This lid closes a toy car's chassis tub and carries the upper ends of its four suspension struts. In mm, with x forward from midway between the axles, y left and z up from the floor: the tub's rim lies at z 80, with screw bosses at (-33.6, ±20.4), (33, ±15) and (51.6, 0). They take 2.3 mm tapping screws, and a spigot on each, 3.8 mm across and 0.7 high, locates the lid. The strut eyes sit at (±55.3, ±23.5, 90.8) on shoulder screws that seat at y ±21.2. Each strut leans 21° from upright, its top toward the car's middle, and pushes with up to 50 N in a landing. A cockpit floor rests on the lid at z 88, screwed at (11.5, ±15). Fingers must reach a lamp plug at (15, 7), and a tool a tuning coil at (-16, 11.8). An M2.5 nut sits in an open nest in the tub's rear well at (-34.8, 0), its top at z 56, and must not escape; the battery door's screw comes up through it to z 56.9. A 0.8 mm aerial wire lies round the inside of the lid at z 84 to 85: it runs out to the left side at x -23 and crosses to the right side at x 24. Yearly need: 200,000.

The struts end above and beyond the tub, so the lid grows a hollow tower at each end, 34.8 mm wide and up to z 95. Moulded in ABS with 1.5 mm walls, it needs two slides for the strut bosses that point sideways.

Each boss is 5.2 mm across and stands 4 mm out of the tower's drafted side. A 50 N strut bends its root with 50 x (23.5 - 17.2) / 13.6 = 23 N/mm², about half of what ABS yields at. A sharp corner at the root would more than double the stress there and bring it to yield, so that repeated landings could crack it. So the underside of each root, which a landing pulls, has a 1 mm radius, which keeps the peak to about 1.5 x 23 = 35 N/mm². The upper side is only pressed and stays sharp, as the tower's bevel begins just above it. A rib across each tower joins the two bosses, and ribs along the sides tie tower to tower. The screw at x 51.6 holds the front tower down close to its struts.

Between the towers the top is flat at z 88 for the cockpit, with a 27 x 15.6 mm window over the lamp plug and a 3.5 mm hole over the coil. A T-section post reaches down the rear well to z 57, 1 mm above the nut, and shuts it in its nest.

The part in CadQuery (millimetres):

```python
"""Tub lid."""

from math import cos, radians, sin, tan
import cadquery as cq

UP = (0, 0, 1)
DOWN = (0, 0, -1)
SIDES = (-1, 1)
WHEELBASE = 170
TYRE_D = 72
AXLE_X, AXLE_Z = WHEELBASE / 2, TYRE_D / 2
WALL, DRAFT, LEAST_DRAFT = 1.5, 1, 0.7
PILOT = 1.8
CLEARANCE = 2.5
BOSS_D = 4.6
HEAD_ROOM = 4.9
SPIGOT_L, SEAT_T = 0.7, 2.2  # locating spigots, and the floor under a screw's head
CORNER_R, ROOM_R, ROOT_R = WALL / 2, 1.2, 0.5  # inside corners of walls, upright corners of deep rooms, roots of ribs and of the T-section post


def winding(points):
    return 1 if sum(a[0] * b[1] - b[0] * a[1] for a, b in zip(points, points[1:] + points[:1])) > 0 else -1


def outline(points, r=0, only=None):
    """A sketch of a polygon whose corners, or only the selected ones, have the radius r."""
    points = points[::winding(points)]
    sketch = cq.Sketch().polygon([*points, points[0]])
    return sketch.vertices(only).fillet(r).reset() if r else sketch


def oblong(u0, u1, v0, v1):
    return [(u0, v0), (u1, v0), (u1, v1), (u0, v1)]


def symmetric(half):
    """Completes an outline by its mirror image about the first axis."""
    return [*half, *[(u, -v) for u, v in reversed(half) if v]]


def inset(points, by):
    """The polygon that lies a distance inside another."""
    turn, corners = winding(points), []
    for before, corner, after in zip(points[-1:] + points[:-1], points, points[1:] + points[:1]):
        m, n = (cq.Vector(a[1] - b[1], b[0] - a[0], 0).normalized() * turn for a, b in ((before, corner), (corner, after)))
        step = (m + n) * (by / (1 + m.dot(n)))
        corners.append((corner[0] + step.x, corner[1] + step.y))
    return corners


def pad(points, start, end, r=0, draft=DRAFT):
    """Extrudes a polygon from one level to another; it narrows on the way by the draft."""
    return cq.Workplane("XY", origin=(0, 0, start)).placeSketch(outline(points, r)).extrude(end - start, taper=draft)


def block(points, start, end, edge, r=0):
    """A drafted pad whose top edges are chamfered, or rounded if r rounds its corners."""
    rim = pad(points, start, end, r).faces(">Z").edges()
    return rim.fillet(edge) if r else rim.chamfer(edge)


def inside_corners(body, above=0):
    """The edges, with their middles above a level, at which the part's faces meet in a sharp inside corner."""
    solid, corners = body.solids().val(), []
    for edge in solid.Edges():
        middle = edge.positionAt(0.5)
        if middle.z <= above:
            continue
        faces = edge.ancestors(solid, "Face").Faces()
        if len(faces) == 2:
            one, other = (face.normalAt(middle) for face in faces)
            # a step along one face's normal and against the other's stays in the material only at an inside corner
            if one.getAngle(other) > radians(55) and solid.isInside(middle + (one - other) * 0.01):
                corners.append(edge)
    return corners


def cones(places, way, d, length, draft=LEAST_DRAFT, tip=None):
    tip = d - 2 * length * tan(radians(draft)) if tip is None else tip
    way, places = cq.Vector(way), [cq.Vector(place) for place in places]
    if tip == d:
        return [cq.Solid.makeCylinder(d / 2, length, place, way) for place in places]
    return [cq.Solid.makeCone(d / 2, tip / 2, length, place, way) for place in places]


def posts(places, way, d, length, draft=LEAST_DRAFT):
    """Round bosses or pegs that narrow along way."""
    return cq.Workplane("XY").newObject(cones(places, way, d, length, draft))


def holes(places, way, d, depth, lead=0.3, draft=0):
    """Cored holes with a lead-in, to be cut; d is their size half way down."""
    d += depth * tan(radians(draft))
    mouths = cones(places, way, d + 2 * lead, lead, tip=d) if lead else []
    return cq.Workplane("XY").newObject(cones(places, way, d, depth, draft) + mouths)


def pilots(places, way, depth):
    return holes(places, way, PILOT, depth, lead=0.2, draft=LEAST_DRAFT)


def screw_wells(body, places, height):
    """Adds hollow columns that take the spigot of the tub's screw boss below and the screw's head above."""
    columns = posts([(u, v, w + height - 0.5) for u, v, w in places], DOWN, HEAD_ROOM + 2.6, height - 0.5)
    for_heads = cones([(u, v, w + height + 1) for u, v, w in places], DOWN, HEAD_ROOM + 0.3, height + 1 - SEAT_T)
    for_spigots = cones(places, UP, 4, SPIGOT_L + 0.1, tip=3.6)
    for_screws = cones(places, UP, CLEARANCE, SEAT_T, draft=0)
    return body.union(columns).cut(cq.Workplane("XY").newObject(for_heads + for_spigots + for_screws))


def flip(point):
    return point[0], -point[1], *point[2:]


def pair(*points):
    """The points on the left side, and their twins on the right."""
    return [twin for point in points for twin in (tuple(point), flip(point))]


FLOOR_Z = 88
FIGURE_Y = 15
COCKPIT_SCREWS = pair((11.5, FIGURE_Y))
STRUT_L, STRUT_LEAN, STRUT_Y, STRUT_FOOT = 48, 21, 23.5, (12.5, 10)  # the foot: from the axle toward the tub, and above it
STRUT_TOP = (AXLE_X - STRUT_FOOT[0] - STRUT_L * sin(radians(STRUT_LEAN)), AXLE_Z + STRUT_FOOT[1] + STRUT_L * cos(radians(STRUT_LEAN)))
SHOULDER_L = 4.6
PIVOT_THREAD = 5
STRUT_SEAT_Y = STRUT_Y - SHOULDER_L / 2
BOSS_ROOT_R = 1  # under the roots of the strut bosses, where a landing pulls
TUB_BOTTOM = 52.5
TUB_TOP = 80
TUB_Y = 29.3
NOSE_X = 50
LID_TOP = FLOOR_Z
TOWER_TOP = 95
TOWER_Y = 17.4
TOWER_X = (38.5, 62)
LID = symmetric([(-40, TUB_Y), (19, TUB_Y), (30, 21), (40, 21)])
NOSE_SCREW, LID_SCREWS = (NOSE_X + 1.6, 0), pair((-33.6, 20.4), (33, 15))  # the nose's screw holds the front tower down
DOOR_SCREW = (-34.8, 0)
CAPTIVE_D = 2.5
NUT_H = 2
NUT_KEEPER = symmetric([(DOOR_SCREW[0] + x, y) for x, y in ((-0.8, 3.1), (0.8, 3.1), (0.8, 0.8), (3.1, 0.8))])  # a post of T section on the lid
KEEPER_Z, KEEPER_DRAFT = TUB_BOTTOM + WALL + NUT_H + 1, 0.5  # it ends just over the door's nut and shuts it in its nest
RECEIVER_X = -3
LID_WINDOW = oblong(2, 29, -4, 11.6)
TUNING_COIL, SLUG_HOLE, AERIAL_SLOT_X = (-13, 11.8), 3.5, (-23, 24)  # the coil's place on the receiver, and the lid's slots for the aerial
TOWER_RELIEF = [[(50.5, 79), (50.5, TUB_TOP), (63, 87), (63, 79)], [(-41, 79), (-41, TUB_TOP), (-63, 87), (-63, 79)]]

x, z = STRUT_TOP
towers = [oblong(s * TOWER_X[0], s * TOWER_X[1], -TOWER_Y, TOWER_Y) for s in SIDES]
lid = block(LID, TUB_TOP, LID_TOP, 1, r=1.5)
for tower in towers:
    lid = lid.union(block(tower, TUB_TOP, TOWER_TOP, 1.5))
lid = lid.newObject(inside_corners(lid)).fillet(CORNER_R)
lid = lid.cut(block(inset(LID, WALL), TUB_TOP, LID_TOP - WALL, CORNER_R, r=ROOM_R))
for tower in towers:
    lid = lid.cut(block(inset(tower, WALL), TUB_TOP, TOWER_TOP - WALL, 1, r=ROOM_R + 0.3))
for s in SIDES:  # ribs from tower to tower
    rib = oblong(-TOWER_X[0] - 0.7, TOWER_X[0] + 0.7, s * (TOWER_Y - WALL + 0.1), s * (TOWER_Y - 0.1))
    lid = lid.union(pad(rib, LID_TOP - WALL + 0.2, TUB_TOP + 0.3))
nose_rib = oblong(NOSE_X - WALL, NOSE_X + 0.2, 1.2 - TOWER_Y, TOWER_Y - 1.2)
lid = lid.union(pad(nose_rib, TOWER_TOP - WALL + 0.2, TUB_TOP, draft=LEAST_DRAFT))  # stands on the tub's nose
for end in SIDES:  # a rib across each tower takes the struts' load
    lid = lid.union(pad(oblong(end * x - 0.6, end * x + 0.6, 1.2 - TOWER_Y, TOWER_Y - 1.2), TOWER_TOP - WALL + 0.2, z - 4))
lid = lid.union(pad(NUT_KEEPER, LID_TOP - WALL + 0.2, KEEPER_Z, r=ROOT_R, draft=KEEPER_DRAFT))
lid = lid.newObject(inside_corners(lid, above=TUB_TOP + 1)).fillet(ROOT_R)
for relief in TOWER_RELIEF:
    lid = lid.cut(cq.Workplane("XZ").polyline(relief).close().extrude(TOWER_Y + 1, both=True))

for end in SIDES:
    for s in SIDES:
        seat = oblong(end * x - 2.1, end * x + 2.1, s * (STRUT_SEAT_Y - PIVOT_THREAD - 2.2), s * (TOWER_Y - 1))
        lid = lid.union(pad(seat, TOWER_TOP - WALL + 0.2, z - 2.6))
for s in SIDES:
    lid = lid.union(posts([(end * x, s * (TOWER_Y - 0.8), z) for end in SIDES], (0, s, 0), 5.2, STRUT_SEAT_Y - TOWER_Y + 0.8, draft=1))
    u, v = 5.2 / 2 - 0.05, TOWER_Y - 0.2  # the root's corner, just inside boss and wall: off the boss's axis, and along it
    root = [(1.5, v - 0.5), (u + 1.2, v - 0.5), (u + 1.2, v), (u, v), (u, v + 1.2), (1.5, v + 1.2)]
    section = outline([(a, s * b) for a, b in root], BOSS_ROOT_R, cq.selectors.NearestToPointSelector((u, s * v, 0)))
    for end in SIDES:  # the radius runs round the lower half of each boss
        lid = lid.union(cq.Workplane("XY", origin=(end * x, 0, z)).placeSketch(section).revolve(180, (0, 0, 0), (0, 1, 0)))
    lid = lid.cut(pilots([(end * x, s * STRUT_SEAT_Y, z) for end in SIDES], (0, -s, 0), PIVOT_THREAD + 1))

lid = screw_wells(lid, [(u, v, TUB_TOP) for u, v in LID_SCREWS], LID_TOP - TUB_TOP)
lid = screw_wells(lid, [(*NOSE_SCREW, TUB_TOP)], TOWER_TOP - TUB_TOP)
lid = lid.union(posts([(u, v, LID_TOP - 1) for u, v in COCKPIT_SCREWS], DOWN, BOSS_D + 0.4, 6.2))
lid = lid.cut(pilots([(u, v, LID_TOP) for u, v in COCKPIT_SCREWS], DOWN, 7.2))
lid = lid.cut(holes([(*DOOR_SCREW, KEEPER_Z)], UP, CAPTIVE_D + 0.6, 1, lead=0, draft=DRAFT))  # room for the tip of the door's screw
lid = lid.cut(pad(LID_WINDOW, LID_TOP, LID_TOP - WALL, r=2, draft=0))
lid = lid.cut(holes([(RECEIVER_X + TUNING_COIL[0], TUNING_COIL[1], LID_TOP)], DOWN, SLUG_HOLE, WALL, lead=0))
for u, s in ((AERIAL_SLOT_X[0], 1), *[(AERIAL_SLOT_X[1], s) for s in SIDES]):
    lid = lid.cut(pad(oblong(u - 1, u + 1, s * (TOWER_Y - 2), s * (TOWER_Y + 0.5)), TUB_TOP, LID_TOP - 2 * WALL, draft=3))

result = lid
```
